The battery of a delivery robot is pushed up through a window in the 5 mm bottom plate, and this part must guide it in and hold it in place. The pack is 140 mm wide, 220 long and 132 high, weighs 4.8 kg, and ends flush with the plate's underside, where a lid presses it up against a 3 mm foam pad. The window is 225.5 mm long. The plate has M4 threads 87 mm to each side of the pack's middle and 32 fore and aft. Above the pack, 80 mm behind its middle, hangs the socket onto which it slides: its tail is 20 by 10 mm, it must float 2 mm each way, and two soft grommets for 10 mm holes carry it, 21 mm to each side. A bump at the robot's front throws the pack forward with about 170 N. One is needed for each of 2,000 robots a year.

Guiding four sides while leaving the pack light and cool suggests a cross rather than a box. Two bands of 1.5 mm 5052 meet above the pack, cut as one blank by laser and bent six times. This alloy bends well at a radius equal to its thickness.

Each upright stands 1 mm off the pack, enough to slide and little enough to lead it onto the socket. The side band is 90 mm wide and ends in feet for the four M4 screws.

The end band is 64 mm wide and has no feet. Its tips reach down into the plate's window, 0.25 mm from the edge. In a bump the pack pushes the front tip against the plate, so thin sheet needn't take the 170 N as a free cantilever.

The roof lies 2.1 mm over the pack, which squeezes the pad by 0.9. A hole of 24 by 14 mm lets the socket's tail float by its 2 mm, between two 10 mm holes for the grommets.

The model, in OpenSCAD:

```openscad
// Battery strap. A cross that guides the pack on all four sides, and takes its bumps. The socket that the pack slides onto floats in it.
//
// Drawn about the floor point under the pack's middle: the plate's underside is at z = 27, and the robot's front lies toward -y.

$fn = 96;
eps = 0.01;

SIDES = [1, -1];  // the robot's left and right

CLEAR_4 = 4.5;  // clearance hole
BOTTOM_Z = 27;
BOTTOM_T = 5;
BOTTOM_TOP = BOTTOM_Z + BOTTOM_T;
BATTERY = [140, 220, 132];
BAY_GAP = 1;
STRAP_T = 1.5;
STRAP_W = 90;
STRAP_END_W = 64;
STRAP_HALF = 97;
STRAP_SCREWS = [for (j = [-1, 1], i = SIDES) [i * 87, j * 32]];
PAD_T = 3;
DOCK_Y = 80;
DOCK_TAIL = [20, 10];
DOCK_SCREWS = [for (side = SIDES) [side * 21, 80]];
DOCK_FLOAT = 2;
DOCK_GROMMET_D = 10;
BATTERY_TOP = BOTTOM_Z + BATTERY[2];

STRAP_X = BATTERY[0] / 2 + BAY_GAP + STRAP_T / 2;
STRAP_Z = BATTERY_TOP + PAD_T * 0.7 + STRAP_T / 2;
STRAP_FOOT_Z = BOTTOM_TOP + STRAP_T / 2;
STRAP_LINE = [
    [-STRAP_HALF, STRAP_FOOT_Z], [-STRAP_X, STRAP_FOOT_Z], [-STRAP_X, STRAP_Z],
    [STRAP_X, STRAP_Z], [STRAP_X, STRAP_FOOT_Z], [STRAP_HALF, STRAP_FOOT_Z]
];
STRAP_Y = BATTERY[1] / 2 + BAY_GAP + STRAP_T / 2;
STRAP_TOP = STRAP_Z + STRAP_T / 2;
STRAP_END_LINE = [
    [-STRAP_Y, BOTTOM_Z + 0.5], [-STRAP_Y, STRAP_Z],
    [STRAP_Y, STRAP_Z], [STRAP_Y, BOTTOM_Z + 0.5]
];

function way(a, b) = (b - a) / norm(b - a);
function left(u) = [-u[1], u[0]];

// One face of a bent sheet, at a distance off to the left of its middle line.
function bent_side(line, t, off) =
    let (n = len(line), r = 1.5 * t, steps = $fn / 4)
    [
        line[0] + left(way(line[0], line[1])) * off,
        for (i = [1 : n - 2])
            let (
                u = way(line[i - 1], line[i]),
                v = way(line[i], line[i + 1]),
                turn = sign(cross(u, v)),
                angle = acos(u * v),
                back = r * tan(angle / 2),
                centre = line[i] - u * back + left(u) * turn * r
            )
            for (k = [0 : steps])
                let (a = turn * angle * k / steps)
                centre + (left(u) * cos(a) - u * sin(a)) * (off - turn * r),
        line[n - 1] + left(way(line[n - 2], line[n - 1])) * off
    ];

// Sheet of thickness t, bent at an inside radius t along a middle line of [x, z] points; width lies evenly about y = 0.
module bent(line, t, width) {
    right_side = bent_side(line, t, -t / 2);
    left_side = bent_side(line, t, t / 2);
    rotate([90, 0, 0])
        linear_extrude(height = width, center = true)
            polygon(concat(
                right_side,
                [for (i = [len(left_side) - 1 : -1 : 0]) left_side[i]]
            ));
}

// Upright holes
module holes(points, d, z0, z1) {
    for (p = points)
        translate([p[0], p[1], z0 - eps])
            cylinder(d = d, h = z1 - z0 + 2 * eps);
}

module rounded_rectangle(size, r) {
    offset(r = r) offset(delta = -r) square(size, center = true);
}

difference() {
    union() {
        bent(STRAP_LINE, STRAP_T, STRAP_W);
        rotate([0, 0, 90]) bent(STRAP_END_LINE, STRAP_T, STRAP_END_W);
    }
    holes(STRAP_SCREWS, CLEAR_4, BOTTOM_TOP, BOTTOM_TOP + STRAP_T);
    translate([0, DOCK_Y, STRAP_TOP - STRAP_T - eps])
        linear_extrude(height = STRAP_T + 2 * eps)
            rounded_rectangle([DOCK_TAIL[0] + 2 * DOCK_FLOAT, DOCK_TAIL[1] + 2 * DOCK_FLOAT], 2);
    holes(DOCK_SCREWS, DOCK_GROMMET_D, STRAP_TOP - STRAP_T, STRAP_TOP);
}
```
